One wheel should serve all four corners of a small robot car: 12,000 a year, at a low price.

At the rear it goes on a 2 mm steel axle that enters 7.7 from the wheel's inner face. A flat 0.6 from its axis runs along its last 4.2 at the right end and its last 13.5 at the left. The two rear wheels share up to 81 mNm, and one that is held alone takes it all. At the front it goes on a 2 mm knurled tip that enters only 4.2 and carries no drive. Behind the tip the pin is 2.3 across, and its cone down to 2 lies in the wheel's first 0.3. The wheel must stop at the right depth on both, by itself.

Its rubber tyre is 31 outside and 8.6 wide, with a 22.8 bore and a groove 0.3 deep round the middle of that bore. At the rear the bearing tubes, 4.9 and 6.5 across at their tips, end 0.25 from the wheels' inner faces. Each wheel may see 10 N from a hand on the car. Learners push the wheels on and should not need glue.

The two shafts enter to different depths, and the bore uses that. It is 1.95 in diameter and 7.7 deep, and its last 3.5 has a key face. The flatted rear axle slides past the key to the bore's floor. The round front tip stops on the key, at 4.2. One mould then makes all four wheels.

Acetal is tough enough to hold a press of 0.05 on a plain shaft; the key does the driving. At stall, with the load shared, its edge sees 3 x 40.5 / (3.5 x 0.8²) = 54 MPa, which acetal bears briefly. A wheel held alone takes all 81, which would make 108 MPa: the edge yields at about 65 and dents. At 65 over half the flat the key carries 65 x 3.5 x 0.8² / 2 = 73 mNm. The press's friction must carry the other 8, for which a grip of 8 / (0.2 x 33 x 1) = 1.2 MPa on its 33 mm² is enough. So the wheel still drives, but such stalls can leave a little play at the key. The hub is 5.5 across, so there is 1.8 of wall round the shaft.

The rim is 23.4 across and 9 wide, which stretches the tyre's bore by 2.6%. A bead 0.3 high sits in the tyre's groove and keeps it from walking off. The mould parts on this bead and the gate is there too, so the tyre hides both marks.

A 1.2 web with six round windows and six spokes keeps the sections thin and even.

The model, in build123d:

```python
"""Wheel. Origin: on the axle's axis, midway across the rim; the inner face is at z = -4.5, the outer face at z = 4.5."""

from build123d import *

RIM_D, RIM_W, RIM_WALL, RIM_BEAD = 23.4, 9, 1.3, 0.3
HUB_D, SPOKES, SPOKE_T, WINDOW_D, WINDOW_R = 5.5, 6, 1.2, 5.2, 7
PRESS = 0.05
SHAFT_D, AXLE_FLAT = 2, 0.6  # flats are measured from the axis
PRESS_BORE = SHAFT_D - PRESS
WHEEL_BORE_DEPTH, WHEEL_KEY_L = 7.7, 3.5  # the rear axle stops on the bore's floor, a stub axle on its key

r, w, lean = RIM_D / 2, RIM_W / 2, 0.08
web_in, web_out, bore_end = -1.6, -0.4, WHEEL_BORE_DEPTH - RIM_W / 2
with BuildPart() as wheel:
    with BuildSketch(Plane.XZ) as section:
        Polygon((0, bore_end), (PRESS_BORE / 2, bore_end), (PRESS_BORE / 2, 0.3 - w), (PRESS_BORE / 2 + 0.3, -w), (HUB_D / 2 - lean, -w),
                (HUB_D / 2, web_in), (r - RIM_WALL, web_in), (r - RIM_WALL + lean, -w), (r - lean, -w), (r, -1), (r + RIM_BEAD, -0.6),
                (r + RIM_BEAD, 0.6), (r, 1), (r - lean, w), (r - RIM_WALL + lean, w), (r - RIM_WALL, web_out), (HUB_D / 2 + lean, web_out),
                (HUB_D / 2, w), (0, w), align=None)
        fillet(section.vertices().sort_by_distance((HUB_D / 2, w, 0))[0], 0.7)
        fillet([v for v in section.vertices() if v.Y > w - 0.01 and v.X > WINDOW_R], 0.4)
    revolve(axis=Axis.Z)
    with Locations((AXLE_FLAT - PRESS / 2, 0, bore_end)):  # the key
        Box(SHAFT_D / 2, SHAFT_D, WHEEL_KEY_L, align=(Align.MIN, Align.CENTER, Align.MAX))
    with BuildSketch(Plane.XY.offset(web_out)):
        with PolarLocations((HUB_D / 2 + r - RIM_WALL) / 2, SPOKES):
            Rectangle(r - RIM_WALL - HUB_D / 2 + 0.9, SPOKE_T)
    extrude(amount=w - 0.7 - web_out, taper=1)
    with PolarLocations(WINDOW_R, SPOKES, start_angle=180 / SPOKES):
        Cylinder(WINDOW_D / 2, RIM_W, mode=Mode.SUBTRACT)

result = wheel.part
```
